When power fails, a hardened 6 mm pin rises beside the motor shaft of a robot's wrist and must catch a rotor on that shaft, at up to 3,030 rpm. The pin's axis is 28.5 mm from the shaft's, and it needs about 3 ms to rise. The rotor turns freely on the 25 mm shaft, clamped with 64 N between two friction linings, 25.2 mm inside and 33 outside, which slip at about 0.65 N m and so spare the gear. A 2 mm rod stands 30.1 mm from the shaft's axis and may not be touched. The yearly need is 7,500.

The number of arms follows from the pin's time. At a radius of 28.5 mm the tips pass at 9.04 m/s. Four arms leave (44.8 − 6 − 2.2) / 9.04 = 4.0 ms between them; six would leave 2.4, less than the pin needs.

The tips end at 28.5 mm, on the pin's axis, so they strike it square. They clear the rod, whose near side is at 29.1, by 0.6 mm.

Each arm has to spring when it strikes. It tapers from 7.6 to 2.2 mm and sweeps into the hub on a radius of 10, which spreads the bending along it. The strike's stress is still to be tested.

The hub is 33 mm across, like the linings, and its 25.2 mm bore turns freely on the shaft. The star is blanked from 2 mm 42CrMo4. Its edge is then milled, because cracks would start in the torn edge, and it is hardened.

The part in build123d (millimetres):

```python
"""Wrist brake star."""

import math
from types import SimpleNamespace
from build123d import *

SHAFT_END = 25
STAR, STAR_HUB, STAR_ARMS, STAR_ROOT, STAR_TIP, STAR_FILLET, STAR_CORNER = 2, 33, 4, 7.6, 2.2, 10, 0.8
POST = 6.2
WRIST_DRIVE = SimpleNamespace(name="Wrist", r=40.5, flat=31, plate_edge=11, post_r=33, pin_r=28.5, pin_angle=-120, lid_post_r=35, lid_post=POST, lid_angles=(60, 180, -60), wire_angle=-52, gear_turn=0, socket_post=(32.5, 11), dowel=(5, 34),
                              sockets={"J1": (23.5, 3.5), "J2": (25, -7), "J3": (17.5, -17.5), "J4": (25.5, -17), "J5": (25, 15.5), "J6": (-22.5, -8.5), "J7": (26.5, -19)})
drive = WRIST_DRIVE

hub, tip = STAR_HUB / 2, drive.pin_r
with BuildPart() as piece:
    with BuildSketch() as flat:
        Circle(hub)
        with PolarLocations(0, STAR_ARMS):
            Polygon((hub - 1, -STAR_ROOT / 2), (tip, -STAR_TIP / 2), (tip, STAR_TIP / 2), (hub - 1, STAR_ROOT / 2), align=None)
        fillet([v for v in flat.vertices() if math.hypot(v.X, v.Y) < tip], STAR_FILLET)
        fillet([v for v in flat.vertices() if math.hypot(v.X, v.Y) > tip], STAR_CORNER)
        Circle(SHAFT_END / 2 + 0.1, mode=Mode.SUBTRACT)
    extrude(amount=STAR)

result = piece.part
```
